Our arm links are thin cast aluminium shells, 1.6 mm in the wall, and they can't hold an actuator accurately by themselves. Please design the end piece that does it. There are 14 in a robot, so 70 a year.

Distances run from the joint's plane into the shell. The actuator is 74.5 mm across up to 16 mm, then steps down to 56. The strongest joint's steps down only to 71 mm on its output side, and to 62 on the other. Six M3 threads sit round its rim, 7 mm in. The shell's end face is at 11.5 mm; behind it is a round mouth of 77.5 mm bore, straight for 6 mm. The joint between shell and end piece is permanent. A sprung cover ring, made for 84 mm, hides the screws, and the facing link needs you to start no nearer than 2.5 mm.

The strongest joint gives 37 N m. The piece shows a little, and hands touch it.

I split the job in two along the length. From 2.5 to 11.5 mm there is a collar, 84 mm across, with 4.7 mm of wall: enough for six countersunk M3 heads, and the right size for the cover ring. From there to 18 mm a thin spigot, 77 mm across, goes into the shell.

The spigot is glued, with 0.25 mm all round. That gap takes up the casting's scatter while a jig holds both cuffs of a shell in line. The bond is 6 mm long, about 1,450 mm², so 37 N m shear it with only 0.7 MPa. Each screw takes 37 / (6 x 0.037) = 167 N.

Inside, the seat is bored to 74.56 mm and ends at 16 mm on a 2 mm lip, which sets the actuator's depth. The lip is bored to 71.5 mm, so that it clears the strongest joint's 71 mm by 0.25 mm all round. It is turned from 6061 tube, so little is cut away, countersunk in a jig, and anodised because it is handled.

The model, in build123d:

```python
"""Large cuff."""

import math
from typing import NamedTuple
from build123d import *

class Size(NamedTuple):
    """An arm actuator, and the shells that are screwed to it."""
    name: str
    seat: float  # diameter of the actuator
    seat_l: float  # length of each half at that diameter
    step: float
    half_l: float
    r: float  # outside of the shells
    dome: float
    screws: int  # on each side of the joint
    screw: float
    screw_z: float
    band_w: float
    cuff_z: float  # where the cuff's collar ends and the shell begins


LARGE = Size("Large", 74.5, 16, 56, 30, 42, 41, 6, 3, 7, 22, 11.5)
SHELL_GAP = 2.5
CUFF_WALL = 1.25
CUFF_LIP = 2
METRIC = {2.5: (0.45, 2.9, 4.5, 5, 2), 3: (0.5, 3.4, 5.5, 6.2, 2.5), 4: (0.7, 4.5, 7, 8, 3), 5: (0.8, 5.5, 8.5, 9.5, 4), 6: (1, 6.6, 10, 11, 5)}


class Holes(NamedTuple):
    """Like holes. Each place is a mouth, with its z pointing out of the material."""
    places: list
    d: float
    depth: float
    kind: str = "plain"  # plain, tapped or reamed
    blind: bool = False
    bore: tuple = ()  # counterbore: diameter, depth
    sink: float = 0  # diameter of a 90 degree countersink

    @property
    def drill(self):
        return round(self.d - METRIC[self.d][0], 2) if self.kind == "tapped" else round(self.d - 0.2, 1) if self.kind == "reamed" else self.d

    @property
    def drill_depth(self):
        return self.depth + (0 if not self.blind else round(3 * METRIC[self.d][0], 1) if self.kind == "tapped" else 1 if self.kind == "reamed" else 0)


def countersunk(places, m, depth):
    """Countersunk holes; the heads lie 0.3 under the surface."""
    return Holes(places, METRIC[m][1], depth, sink=round(2.24 * m + 0.6, 2))


def spin(angle):
    return Rot(0, 0, angle)


def radial(r, count, z, start=0):
    """Places round a cylinder, looking outward."""
    return [spin(start + 360 * k / count) * Pos(r, 0, z) * Rot(0, 90, 0) for k in range(count)]


def moved(place, places):
    return [place * p for p in places]


def chamfered(profile):
    """The points of a profile of (r, z) and (r, z, chamfer)."""
    out = []
    for before, p, after in zip([profile[-1], *profile], profile, [*profile[1:], profile[0]]):
        ways = [Vector(q[0] - p[0], q[1] - p[1]).normalized() * p[2] for q in (before, after)] if len(p) > 2 else [Vector()]
        out += [(round(p[0] + w.X, 4), round(p[1] + w.Y, 4)) for w in ways]
    return out


def half_section(profile):
    return Face(Wire.make_polygon([(r, 0, z) for r, z in chamfered(profile)]))


def turn(profile, mode=Mode.ADD, at=Location()):
    """Revolves a profile about z."""
    add(at * Solid.revolve(half_section(profile), 360, Axis.Z), mode=mode)


def drill(*patterns):
    for h in patterns:
        r, tip = h.d / 2, h.drill / 2 / math.tan(math.radians(59))
        mouth = [(h.bore[0] / 2, 0), (h.bore[0] / 2, -h.bore[1]), (r, -h.bore[1])] if h.bore else [(h.sink / 2 + 0.15, 6), (h.sink / 2 + 0.15, 0.15), (r, r - h.sink / 2)] if h.sink else [(r, 0)]
        core = [(h.drill / 2, -h.depth), (h.drill / 2, -h.drill_depth)] if h.drill_depth > h.depth else []
        tool = Solid.revolve(half_section([(0, mouth[0][1]), *mouth, (r, -h.depth), *core, (0, -h.drill_depth - tip * h.blind)]), 360, Axis.Z)
        add([place * tool for place in h.places], mode=Mode.SUBTRACT)


def shell_screws(size, r=None):
    """The radial screws on one side of a joint; z points away from the joint."""
    return radial(r or size.r, size.screws, size.screw_z, 180 / size.screws)


def shell_holes(size, place=Location()):
    return countersunk(moved(place, shell_screws(size)), size.screw, size.r - size.seat / 2 + 0.3)


def cuff_profile(size):
    """The metal end of a shell: the actuator's seat and shoulder, a collar for its screws, and a spigot that is glued into the shell."""
    r, spigot, lip, end = size.seat / 2 + 0.03, size.seat / 2 + CUFF_WALL, size.seat / 2 - 1.5, size.seat_l + CUFF_LIP
    return [(r, SHELL_GAP, 0.5), (size.r, SHELL_GAP, 0.3), (size.r, size.cuff_z), (spigot, size.cuff_z), (spigot, end, 0.4), (lip, end), (lip, size.seat_l), (r, size.seat_l)]


size = LARGE

with BuildPart() as cuff:
    turn(cuff_profile(size))
    drill(shell_holes(size))

result = cuff.part
```
